A pallet stacker's steered drive wheel hangs from this part, which must come out upward with the whole drive. Origin on the steering axis, at the part's underside; x right as seen from the nose, y rearward.

- Bay: x = −161 to 233, rear wall at y = 127, cover at y = −146 in the middle.
- Support from below along both sides, with M10 threads at x = −145 and 217, y = −58, 24 and 106.
- Slewing bearing below: 226 mm outside, eight M10 threads on a 200 mm circle, first at 22.5°. It must be centred. A 168 mm hub turns through the part.
- Steering motor above: axis at x = 153, 60 mm pilot, M6 screws on a 72 mm square.
- Two M10 stop posts at x = 23, y = ±110.
- Two sensors, M4: x = −119, y = ±12; and (76, −59) with (59, −76).
- Scanner and bumper leads pass down at both sides, through 30 mm round openings centred in the joints at x = −160.5 and 232.5, y = −93; half of each lies in this part.
- Load: 4.6 kN upward, with 2.3 kN sideways at the floor, 340 mm below.
- 300 a year.

The bearing needs a flat, true seat and the gears a fixed centre distance. Welding would spoil both, so this is a separate plate, screwed down at six points. It is laser cut from 20 mm S355, then drilled and tapped, and both seats are milled in one set-up.

A recess of 226.1 mm, 3 mm deep in the underside, centres the bearing. The 176 mm opening leaves 4 mm round the turning hub. The outline keeps 1 mm from the bay's sides and rear wall, so the plate drops in without filing.

The weakest section runs through the opening and the two stop holes. There the wheel load gives 360 N·m and the side force up to 420 N·m. Over 4.5 cm³ that makes about 170 MPa, without counting the bearing ring's help.

The motor, stops and sensors screw into threads in the plate itself, so the steering can be set and tried on the bench.

CAD program (build123d, mm):

```python
"""Drive plate. Screwed, not welded, so that its seats stay true and the whole drive lifts out with it."""

import math
from build123d import *

WIDTH = 989
SIDES = (-1, 1)
CLEAR = {3: 3.4, 4: 4.5, 5: 5.5, 6: 6.6, 8: 9, 10: 11, 12: 13.5, 16: 17.5}  # ISO 273 medium
NOSE_Y = -442
BACK_Y = -45
SHELL_HALF = 436
DRAFT = 3
SHELL_WALL = 3.5
DECK_T = 20
FRAME_T = 8
BULKHEAD_Y = -44
CHEEK_Y = -165
DECK_DUCT_Y = -385
DECK_DUCT_D = 30
BAY_X, BAY_GAP, BAY_SCREW_IN, BAY_SCREW_Y = (-161, 233), 1, 16, (-350, -268, -186)  # the drive plate lies in a bay between the decks
CASTER_X = 324
CASTER_Y = -262
DRIVE_Y = -292
MODULE = 3
RING_TEETH = 85
PINION_TEETH = 17
STEER_X = MODULE * (RING_TEETH + PINION_TEETH) / 2
SLEW_D = 226
SLEW_OUT_PCD = 200
SLEW_SINK = 3
DECK_BORE = 176
STEER_PILOT = 60
STEER_SCREWS = 72
STOP_R = 112
STOP_ANGLE = 102
HOME_X, HOME_SCREWS = -119, 24
CAM_ANGLE = -45
ZONE_SWITCH_R = 95
BATTERY_Y = (-345, -50)
ANGLE_X = -255
ANGLE_SCREWS = (100, 27)
PACK_AT = (315, -280)
PACK_SCREWS = 82
PACK_FOOT_Y = -168
UP = (0, 0, 1)
DOWN = (0, 0, -1)


def sin(a):
    return math.sin(math.radians(a))


def cos(a):
    return math.cos(math.radians(a))


def tan(a):
    return math.tan(math.radians(a))


def at(x, y, z, way=UP):
    """A place whose z points along way."""
    return Plane((x, y, z), z_dir=way).location


def grid(spacing, x=0, y=0):
    """The corners of a rectangular screw pattern; a pair if one spacing is 0."""
    return sorted({(x + i * spacing[0] / 2, y + j * spacing[1] / 2) for i in SIDES for j in SIDES})


def ring(pcd, count, start=0):
    return [(pcd / 2 * cos(start + 360 * k / count), pcd / 2 * sin(start + 360 * k / count)) for k in range(count)]


def area(u, v, r=0, mode=Mode.ADD):
    """A rectangle between two values on each axis of a sketch."""
    with Locations((sum(u) / 2, sum(v) / 2)):
        if r:
            RectangleRounded(abs(u[1] - u[0]), abs(v[1] - v[0]), r, mode=mode)
        else:
            Rectangle(abs(u[1] - u[0]), abs(v[1] - v[0]), mode=mode)


def drill(places, d, depth):
    """Holes that run from each place against its z."""
    with Locations(*places):
        Cylinder(d / 2, depth, align=(Align.CENTER, Align.CENTER, Align.MAX), mode=Mode.SUBTRACT)


def pierce(points, d):
    """Round holes in a sketch."""
    with Locations(*points):
        Circle(d / 2, mode=Mode.SUBTRACT)


def outline(*corners):
    """A closed face through corners (u, v) or (u, v, radius)."""
    with BuildSketch() as sketch:
        Polygon(*[c[:2] for c in corners], align=None)
        for c in corners:
            if len(c) > 2:
                fillet(sketch.vertices().sort_by_distance((*c[:2], 0))[0], c[2])
    face = sketch.face()
    return face if face.normal_at().Z > 0 else -face


BAY_SCREW_X = [x - s * BAY_SCREW_IN for s, x in zip(SIDES, BAY_X)]
DECK_DUCT_X = [x - s * BAY_GAP / 2 for s, x in zip(SIDES, BAY_X)]
SLEW_OUT_AT = ring(SLEW_OUT_PCD, 8, 22.5)
STEER_SCREW_AT = grid((STEER_SCREWS, STEER_SCREWS), STEER_X)
STOP_AT_DECK = [(-STOP_R * cos(STOP_ANGLE), s * STOP_R * sin(STOP_ANGLE)) for s in SIDES]
ZONE_SCREW_AT = [(u * cos(CAM_ANGLE) - v * sin(CAM_ANGLE), u * sin(CAM_ANGLE) + v * cos(CAM_ANGLE)) for u, v in grid((0, HOME_SCREWS), ZONE_SWITCH_R)]
ANGLE_XS = [ANGLE_X + s * ANGLE_SCREWS[0] / 2 for s in SIDES]
PACK_XS = [PACK_AT[0] + s * PACK_SCREWS / 2 for s in SIDES]
PACK_FOOT_AT = [(x, PACK_FOOT_Y - DRIVE_Y) for x in PACK_XS]
ANGLE_AT_DECK = [(x, BATTERY_Y[0] - ANGLE_SCREWS[1] - DRIVE_Y) for x in ANGLE_XS]
ADJUSTER_AT = grid((2 * CASTER_X, 0), 0, CASTER_Y - DRIVE_Y)


def deck_plate(span, drive=False):
    """The part of the deck between two values of x, in the bay or beside it; its origin lies on the steering axis."""
    inset = SHELL_WALL + FRAME_T
    back, front, cheek = BULKHEAD_Y - DRIVE_Y, NOSE_Y - DRIVE_Y + 8, CHEEK_Y - DRIVE_Y
    half = [SHELL_HALF - inset / cos(DRAFT) + (y + DRIVE_Y - BACK_Y) * tan(DRAFT) for y in (back, front + 50)]
    with BuildPart() as deck:
        with BuildSketch():
            add(outline((-half[0], back), (-half[1], front + 50, 50), (-120, front, 200), (120, front, 200), (half[1], front + 50, 50), (half[0], back)))
            pierce([(x, DECK_DUCT_Y - DRIVE_Y) for x in DECK_DUCT_X], DECK_DUCT_D)  # scanner and bumper leads
            area(span, (-WIDTH, cheek - BAY_GAP if drive else back), mode=Mode.INTERSECT)
            if drive:
                pierce([(0, 0)], DECK_BORE)
                pierce([(STEER_X, 0)], STEER_PILOT)
                pierce(SLEW_OUT_AT + [(x, y - DRIVE_Y) for x in BAY_SCREW_X for y in BAY_SCREW_Y], CLEAR[10])
                pierce(STEER_SCREW_AT, 6)
                pierce(STOP_AT_DECK, 10)
                pierce(grid((0, HOME_SCREWS), HOME_X) + ZONE_SCREW_AT, 4)
            else:
                area(BAY_X, (-WIDTH, cheek), mode=Mode.SUBTRACT)
                pierce(PACK_FOOT_AT, 10)
                pierce(ANGLE_AT_DECK, 8)
                pierce(ADJUSTER_AT, 20)
        extrude(amount=DECK_T)
    return deck.part


with BuildPart() as plate:
    add(deck_plate((BAY_X[0] + BAY_GAP, BAY_X[1] - BAY_GAP), drive=True))
    drill([at(0, 0, 0, DOWN)], SLEW_D + 0.1, SLEW_SINK)  # centres the slewing ring

result = plate.part
```
